We need 100,000 a year of one half of a split nut that drives three chuck jaws; it meets its other half on a plane through the axis and enters the body's groove from the side. Measured from the nose face, the body offers a 30 mm shoulder at 21.9 mm, a 28 mm land to 24 mm and a 36 mm thrust face at 35.5 mm, while the 8.37 mm jaws lie at 15° with 1.5 mm pitch teeth, pitch radius 11.97 mm at 27.5 mm, where their steps must stop when open. An 11-tooth bevel pinion, its axis square to the chuck's at 16.5 mm and 18.6 mm across at 21 mm radius, puts 20 N·m on the ring at a ratio near 2.7, and a 40.3 mm sleeve bore from 27.4 mm back binds the halves; the ring's thrust is 5.4 kN.

Bevel teeth are costly to cut at this volume, so the half is pressed from steel powder with its teeth, then sintered, threaded as a pair with its mate, and hardened.

The full ring has 30 teeth, for a ratio of 2.73. They open forward, towards the punch, with 20° flanks and rounded roots. The split runs through gaps, so each half has 15 whole teeth. A collar joins the teeth's inner ends and bears on the nose's shoulder.

- Two tongues, 0.5 mm high and 35 mm apart, stop the halves sliding across each other.
- The 28.1 mm counterbore runs on the land. It also takes the open jaws' round backs, and its floor at 27.5 mm stops them.
- Behind it the conical thread has about five turns.
- The outside is 40.37 mm, for a press fit up to a ledge under the gear.
- The length leaves 0.15 mm of end play.

The model, in FreeCAD:

```python
"""Nut half A."""

import FreeCAD as App
import Part
from FreeCAD import Vector
from math import cos, radians, sin, tan

EDGE = 0.3
LEAD_IN = 0.5
NOSE_D = 30
NOSE_Z = 21.9
LAND_D = 28  # centres the nut
THRUST_Z = 35.5
BODY_L = 61
KEY_HOLE_Z = 16.5
JAW_ANGLE = 15
PITCH, PITCH_R, ADDENDUM, DEDENDUM = 1.5, 4.6, 0.35, 0.65  # PITCH_R: the pitch cone at the nose face
THREAD_ANGLE = 2 * JAW_ANGLE
NUT_GROOVE_W = 0.45
GEAR_D, COLLAR_D, RIM_Z, SEAM_Z = 42.3, 30.4, 23.4, 27.4
TEETH, GAP_W, ROOT_Z, ROOT_R, FLANK_ANGLE = 30, 3.3, 26.3, 0.6, 20
TIP_RELIEF, RELIEF_ANGLE = 0.25, 35
NUT_FRONT = 27.5  # the thread starts behind a counterbore that takes the open jaws' round backs
SEAT_D, PRESS = 40.3, 0.07  # the sleeve's seat and its interference
END_PLAY, LAND_PLAY, LAND_R = 0.15, 0.1, 0.4
TONGUE_SPAN, TONGUE_R, TONGUE_H = 35, 1, 0.5
SLOPE = tan(radians(JAW_ANGLE))
COLLAR_Z, NUT_REAR = NOSE_Z + END_PLAY / 2, THRUST_Z - END_PLAY / 2
AXIS = Vector(0, 0, 1)


def pitch_r(z):
    return PITCH_R + z * SLOPE


SEAT = [((SEAT_D + PRESS) / 2, SEAM_Z), ((SEAT_D + PRESS) / 2, NUT_REAR - LEAD_IN), ((SEAT_D + PRESS) / 2 - EDGE, NUT_REAR)]


def outline(points):
    """The closed wire through points (r, z) at angle 0."""
    return Part.makePolygon([Vector(r, 0, z) for r, z in points + points[:1]])


def turned(points):
    return Part.Face(outline(points)).revolve(Vector(0, 0, 0), AXIS, 360)


def thread_groove(r, z, width, way, start, span):
    """A stretch of the thread's groove whose root passes (r, z) at angle 0; way: 1 opens outward, -1 inward."""
    rise, depth = PITCH * start / 360, 1.4 * (ADDENDUM + DEDENDUM)
    r, z, flare = r + rise * SLOPE, z + rise, width / 2 + depth * tan(radians(THREAD_ANGLE / 2))
    # the last argument makes pitch and height run along the axis, not along the cone
    helix = Part.makeHelix(PITCH, PITCH * span / 360, r, JAW_ANGLE, False, True)
    path = Part.Wire(helix.translated(Vector(0, 0, z)))
    profile = outline([(r, z - width / 2), (r, z + width / 2), (r + way * depth, z + flare), (r + way * depth, z - flare)])
    groove = path.makePipeShell([profile], True, True)
    return groove.rotated(Vector(0, 0, 0), AXIS, start)


def split_side(half):
    """The space of half 0, at +Y with the tongues, or of half 1 with their grooves."""
    side = Part.makeBox(2 * GEAR_D, GEAR_D, BODY_L, Vector(-GEAR_D, -GEAR_D if half else 0, 0))
    tongues = [Part.makeCylinder(TONGUE_R, BODY_L, Vector(x, TONGUE_R - TONGUE_H, 0)) for x in (-TONGUE_SPAN / 2, TONGUE_SPAN / 2)]
    side = (side.cut(tongues) if half else side.fuse(tongues)).removeSplitter()
    corners = [e for e in side.Edges if e.BoundBox.ZLength > BODY_L / 2 and abs(e.CenterOfMass.x) < GEAR_D / 2]
    return side.makeFillet(TONGUE_H, corners)


def gear_half(half, front, seat):
    """Half the gear with a plain conical bore; front: the face of its collar; seat: its outline behind the seam."""
    rim, rear = GEAR_D / 2, seat[-1][1]
    root, knee, lean = ROOT_Z - KEY_HOLE_Z, RIM_Z + TIP_RELIEF - KEY_HOLE_Z, tan(radians(FLANK_ANGLE))
    wide = GAP_W / 2 - TIP_RELIEF * lean
    flank = [(wide + tan(radians(RELIEF_ANGLE)) / 2, knee - 0.5), (wide, knee)]
    # the round between flank and root: its start, middle and end
    round_y = wide - (root - knee) * lean - ROOT_R * tan(radians((90 - FLANK_ANGLE) / 2))
    for angle in (FLANK_ANGLE, (FLANK_ANGLE + 90) / 2, 90):
        flank.append((round_y + ROOT_R * cos(radians(angle)), root - ROOT_R + ROOT_R * sin(radians(angle))))
    sections = []  # the gap tapers to the pinion's apex; level at the rim to spare the punch's edge
    for r in (LAND_D / 2, rim - EDGE, rim + 1):
        size = min(r / (rim - EDGE), 1)
        p = [Vector(r, size * y, KEY_HOLE_Z + size * z) for y, z in flank + [(-y, z) for y, z in reversed(flank)]]
        sections.append(Part.Wire([
            Part.LineSegment(p[0], p[1]).toShape(),
            Part.LineSegment(p[1], p[2]).toShape(),
            Part.Arc(p[2], p[3], p[4]).toShape(),
            Part.LineSegment(p[4], p[5]).toShape(),
            Part.Arc(p[5], p[6], p[7]).toShape(),
            Part.LineSegment(p[7], p[8]).toShape(),
            Part.LineSegment(p[8], p[9]).toShape(),
            Part.LineSegment(p[9], p[0]).toShape(),
        ]))
    gap = Part.makeLoft(sections, True, True)
    inner = pitch_r(NUT_FRONT) - ADDENDUM
    gear = turned([(inner, COLLAR_Z), (COLLAR_D / 2, COLLAR_Z), (rim - EDGE, RIM_Z), (rim, RIM_Z), (rim, SEAM_Z), *seat, (pitch_r(rear) - ADDENDUM, rear), (inner, NUT_FRONT)])
    gear = gear.cut([gap.rotated(Vector(0, 0, 0), AXIS, n * 360 / TEETH) for n in range(TEETH)])
    # a collar joins the inner ends of the teeth, and bears on the nose's shoulder
    collar = turned([(inner, front), (NOSE_D / 2, front), (COLLAR_D / 2, COLLAR_Z), (COLLAR_D / 2 + LEAD_IN, ROOT_Z), (inner, ROOT_Z)])
    gear = gear.fuse(collar).removeSplitter()
    return gear.common(split_side(half))


half = 0

gear = gear_half(half, COLLAR_Z, SEAT)
starts = [z for n in range(-1, 8) if NUT_FRONT - 0.75 * PITCH < (z := NUT_FRONT + n * PITCH) + half * PITCH / 2 < NUT_REAR + PITCH / 4]
grooves = [thread_groove(pitch_r(z) + DEDENDUM, z, NUT_GROOVE_W, -1, half * 180 - 5, 190) for z in starts]
counterbore = Part.makeCylinder((LAND_D + LAND_PLAY) / 2, NUT_FRONT)
counterbore = counterbore.makeFillet(LAND_R, [e for e in counterbore.Edges if e.BoundBox.ZMin > NUT_FRONT / 2])
nut = gear.cut(counterbore).cut(grooves)

result = nut
Part.show(result)
```
